We need a part that stiffens the open front edge of a rat trap's mesh tunnel and carries the door's hinge.

Datum: the middle of the roof's front edge, on its upper face.

- Mesh 0.5 mm thick; roof flat to 38 mm each side, then walls 15.3° off upright, 71 mm long. Diamond openings, 8.8 mm across and 7.8 mm along, are centred 13.6 mm back, at 27.5 mm each side on the roof and 55 mm down each wall.
- The hinge pin, 2.5 mm in diameter, lies across the tunnel, 1.2 mm behind the datum and 1.95 mm above it.
- Two lever wires, 2.6 mm thick, wrap the pin 26.5 mm each side of the middle and sweep a radius of 4.05 mm. The mesh has a slot for each, 4 mm wide and 5.5 mm deep from its front edge.
- The door slams against this part with about 0.7 J, and its back must stop 1.0 mm ahead of the datum.
- Thumb and spring together pull the pin backward with up to 40 N.
- Rain and hosing; 3,000 a year.

Edge, door stop and hinge come from one strip of galvanised DX51D, 0.5 mm thick and 10 mm wide, bent over roof and walls.

Down the walls, the front edge folds back as a hem with a 5 mm leg, pinched until its tip grips the mesh. The fold stands 1.0 mm ahead of the mesh, just where the door's back has to stop.

On the roof, the same edge curls upward through 300° instead. The curl's bore is 2.9 mm, which leaves 0.2 mm round the pin. Two slots, 4 mm wide, let the lever wires through and leave three curls: one 49 mm long in the middle and 6.5 mm at each end. So the pin is held on both sides of each wire.

Four prongs, 3.2 mm wide, go down through diamonds behind the strip and lock it on the mesh. The 40 N presses the hems onto the mesh's front edge.

It is a laser blank; hems and curls are bent before fitting, and the hems are pinched on the tunnel.

CAD program (CadQuery, mm):

```python
"""Mouth frame. The origin is 90 mm straight below the brief's datum; y runs back along the tunnel and z up."""

import math
import cadquery as cq

T = 0.5                     # galvanised sheet, plain or pierced
BEND_R = 0.5                # inside radius of bends and hems; tighter would craze the zinc
K = 0.38                    # place of the neutral layer in a bend
RELIEF = 0.5                # flat left between a bend and a notch
HEM_LEG = 5
ROOF_X, ROOF_Z = 38, 90
SLOPE = 15.3                # walls off upright
BAND_W, BAND_LEG = 10, 69   # width on the mesh, length down each wall
HEM_INSET = 3               # hems and curls stop short of the corners
PRONG_W, PRONG_L, PRONG_LEG = 3.2, 1, 3         # four, each pressed in through a diamond to lock the strip on
MOUTH_PRONGS = (5, 17)
PITCH_X = 11
DOOR_BACK = -2.2                    # this and MOUTH_Y are measured from the pin's axis, not from the origin
PIN_D = 2.5
CURL_ANGLE = 300
SLOT_W, SLOT_DEPTH = 4, 5.5         # room for the lever's knuckles
PLAY = 0.2                          # a side, round the pin
LEG_X = 26.5


def sind(angle):
    return math.sin(math.radians(angle))


def cosd(angle):
    return math.cos(math.radians(angle))


def pinched(leg, gap=T):
    """A hem, closed until its tip grips one layer of mesh."""
    return [(180 + math.degrees(math.asin((2 * BEND_R - gap) / leg)), MID_R), leg]


MID_R, OUT_R = BEND_R + T / 2, BEND_R + T
MOUTH_Y = DOOR_BACK + OUT_R
WALL_U = ROOF_X + math.radians(90 - SLOPE) * (BEND_R + K * T)   # where the wall begins in the flat mesh
ROOF_CUT = cq.Plane(origin=(0, 0, ROOF_Z), xDir=(0, 1, 0), normal=(1, 0, 0))
WALL_CUT = cq.Plane(origin=(ROOF_X + OUT_R * cosd(SLOPE), 0, ROOF_Z - OUT_R * (1 - sind(SLOPE))),
                    xDir=(0, 1, 0), normal=(sind(SLOPE), 0, -cosd(SLOPE)))
BAND = [ROOF_X, (SLOPE - 90, OUT_R + T / 2), BAND_LEG]
MOUTH_HEM = [RELIEF - MOUTH_Y, *pinched(HEM_LEG)]
CURL = [RELIEF, (-CURL_ANGLE, (PIN_D + T) / 2 + PLAY)]
PRONG = [PRONG_L, (-90, MID_R), PRONG_LEG]


def strip(workplane, start, heading, *steps):
    """The edge of a sheet along a line of straights (a length) and bends (degrees to the left, radius)."""
    x, y = start
    path = [(x, y, heading)]        # the start, then the middle and end of each step
    for step in steps:
        if isinstance(step, tuple):
            turn = step[0] / 2
            chord = 2 * step[1] * sind(abs(turn) / 2)
        else:
            turn, chord = 0, step / 2
        for _ in range(2):
            x += chord * cosd(heading + turn / 2)
            y += chord * sind(heading + turn / 2)
            heading += turn
            path.append((x, y, heading))
    left = [(px - T / 2 * sind(a), py + T / 2 * cosd(a)) for px, py, a in path]
    right = [(px + T / 2 * sind(a), py - T / 2 * cosd(a)) for px, py, a in path]

    outline = workplane.moveTo(*left[0])
    for i, step in enumerate(steps):
        if isinstance(step, tuple):
            outline = outline.threePointArc(left[2 * i + 1], left[2 * i + 2])
        else:
            outline = outline.lineTo(*left[2 * i + 2])
    outline = outline.lineTo(*right[-1])
    for i, step in reversed(list(enumerate(steps))):
        if isinstance(step, tuple):
            outline = outline.threePointArc(right[2 * i + 1], right[2 * i])
        else:
            outline = outline.lineTo(*right[2 * i])
    return outline.close()


setback = MOUTH_HEM[0]
on_roof, on_wall = (column * PITCH_X / 2 for column in MOUTH_PRONGS)

# one half: a strip over roof and wall, with a curl and a hem on its front edge and prongs on the other
band = strip(cq.Workplane("XZ", origin=(0, setback, 0)), (0, ROOF_Z + T / 2), 0, *BAND).extrude(setback - BAND_W)
curl = strip(cq.Workplane(ROOF_CUT), (setback, T / 2), 180, *CURL).extrude(ROOF_X - HEM_INSET)
hem = (
    strip(cq.Workplane(WALL_CUT).workplane(offset=HEM_INSET), (setback, T / 2), 180, *MOUTH_HEM)
    .extrude(BAND_LEG - HEM_INSET)
)
frame = band.union(curl).union(hem)
for plane, offset in ((ROOF_CUT, on_roof), (WALL_CUT, on_wall - WALL_U)):
    prong = (
        strip(cq.Workplane(plane).workplane(offset=offset), (BAND_W, T / 2), 0, *PRONG)
        .extrude(PRONG_W / 2, both=True)
    )
    frame = frame.union(prong)
frame = frame.mirror("YZ", union=True)

# slots for the lever's knuckles
slots = (
    cq.Workplane("XY", origin=(0, 0, ROOF_Z))
    .rarray(2 * LEG_X, 1, 2, 1)
    .rect(SLOT_W, 2 * SLOT_DEPTH)
    .extrude(2 * PIN_D)
)

result = frame.cut(slots)
```
